A toy robot's control unit needs a door over its three AA cells, one that a child cannot open without a tool. The opening is 31.8 mm wide, the unit's full width, and 75.0 mm long; it has walls at its ends only, and the bricks beside the unit stand 0.2 mm clear of each long side. The door's outer face must lie flush, 1.3 mm above the ledge. Measured from the middle of that face, a window 8.4 mm wide pierces the lower end wall, from 1.2 to 3.6 mm deep; the wall starts 37.5 mm down and is 2.1 mm thick there. An M2 thread stands 34.3 mm up, its top 3.5 mm deep, under a 0.5 mm retaining washer. Two cells, 14.5 mm thick, lie lengthwise at 7.35 mm to each side, their axes 8.8 mm deep. A motor unit overhangs the upper end, so the door must enter tilted by 30°. Two decorative bricks, each one stud by three, sit on its lower half at 12 mm to each side. The door must not bow under a thumb. 60,000 are needed a year.

The door needs one hooked end and one screwed end, because the overhang leaves no straight way in. It is an ABS moulding, 31.8 × 74.6 × 1.3 mm, parted at its inner face.

A toe 8 mm wide steps down by the door's thickness and reaches 2.1 mm beyond the door's end, 1.9 mm of it in the window, so the door can swing about it. At the other end the M2 head sits on 1.2 mm of plastic, 1.8 mm below the face, and stays sunk.

A flat plate of 1.3 mm would bow: its second moment is only 5.8 mm⁴. The cells leave valleys between and beside them, so I put three ribs there, 1.2 mm thick, the middle one 4 mm high and the outer two 3 mm. They bring the section to about 70 mm⁴ without touching a cell. Six studs in two columns take the bricks.

The part in CadQuery (millimetres):

```python
"""Battery door. Its outer face lies at z = 0 and looks up; a toe hooks in at its lower end, one screw shuts the upper, and three ribs along the cells keep it from bowing."""

import cadquery as cq

PITCH = 8
PLATE = 3.2  # one level
PLAY = 0.1  # each side of a brick stands back from the grid
STUD_D = 4.88
STUD_H = 1.7
RIB = 1
DRAFT = 0.6
SHELL = 1.3
SCREW_CLEAR = 2.4
SCREW_WELL = 4.5
SCREW_HEAD = (4.2, 1.8)
SCREW_SEAT = 1.2  # plastic under a screw's head
HUB_SIZE = (4, 10)  # studs
BAY_L = 54.6
DOOR_END = 37.3  # from the middle
DOOR_RIBS = [(0, 4), (14.1, 3), (-14.1, 3)]  # x, height
DOOR_RIB_T = 1.2
DOOR_TOE = (8, 2.1, 2.4)  # width, reach beyond the door, height of its window
DOOR_SCREW_SPOT = (0, 34.3)
DOOR_PILLAR_D = 6.8


def span(studs):
    return studs * PITCH - 2 * PLAY


def row(count):
    return [(k - (count - 1) / 2) * PITCH for k in range(count)]


(wide, reach, _), (x, y) = DOOR_TOE, DOOR_SCREW_SPOT
rim = -SCREW_SEAT - SCREW_HEAD[1]
seat = rim + SCREW_SEAT

# The door's inner face, looking down; its x runs towards -x
inside = cq.Plane(origin=(0, 0, -SHELL), xDir=(-1, 0, 0), normal=(0, 0, -1))

piece = cq.Workplane("XY").rect(span(HUB_SIZE[0]), 2 * DOOR_END).extrude(-SHELL)
piece = piece.union(
    cq.Workplane(inside)
    .center(0, (PLATE - reach) / 2 - DOOR_END)
    .rect(wide, reach + PLATE)
    .extrude(SHELL)
)

for across_at, high in DOOR_RIBS:
    if across_at:
        first, last = RIB - BAY_L / 2, BAY_L / 2 - RIB
    else:
        first, last = PLATE - DOOR_END, y - DOOR_PILLAR_D / 2 - RIB / 2
    piece = piece.union(
        cq.Workplane(inside)
        .center(-across_at, (first + last) / 2)
        .rect(DOOR_RIB_T, last - first)
        .extrude(high, taper=DRAFT)
    )
piece = piece.union(
    cq.Workplane(inside)
    .center(-x, y - DOOR_PILLAR_D / 2)
    .rect(DOOR_RIB_T, DOOR_PILLAR_D / 2)
    .extrude(-SHELL - rim, taper=DRAFT)
)

# Sunk seat for the screw that enters at the outer face and leaves at the rim
boss = (
    cq.Workplane("XY", origin=(x, y, rim))
    .circle(SCREW_WELL / 2 + RIB)
    .extrude(-rim, taper=-DRAFT)
)
well = (
    cq.Workplane("XY", origin=(x, y, seat))
    .circle(SCREW_WELL / 2)
    .extrude(-seat, taper=-DRAFT)
)
clearance = (
    cq.Workplane("XY", origin=(x, y, rim))
    .circle(SCREW_CLEAR / 2)
    .extrude(SCREW_SEAT)
)
piece = piece.union(boss).cut(well).cut(clearance)

# The boss ends flush with the door
piece = piece.cut(
    cq.Workplane("XY")
    .center(0, DOOR_END + PITCH / 2)
    .rect(4 * PITCH, PITCH)
    .extrude(-PITCH)
)

studs = (
    cq.Workplane("XY")
    .pushPoints([(sx, sy) for sx in row(4)[::3] for sy in row(HUB_SIZE[1])[1:4]])
    .circle(STUD_D / 2)
    .extrude(STUD_H, taper=DRAFT)
)

result = piece.union(studs)
```
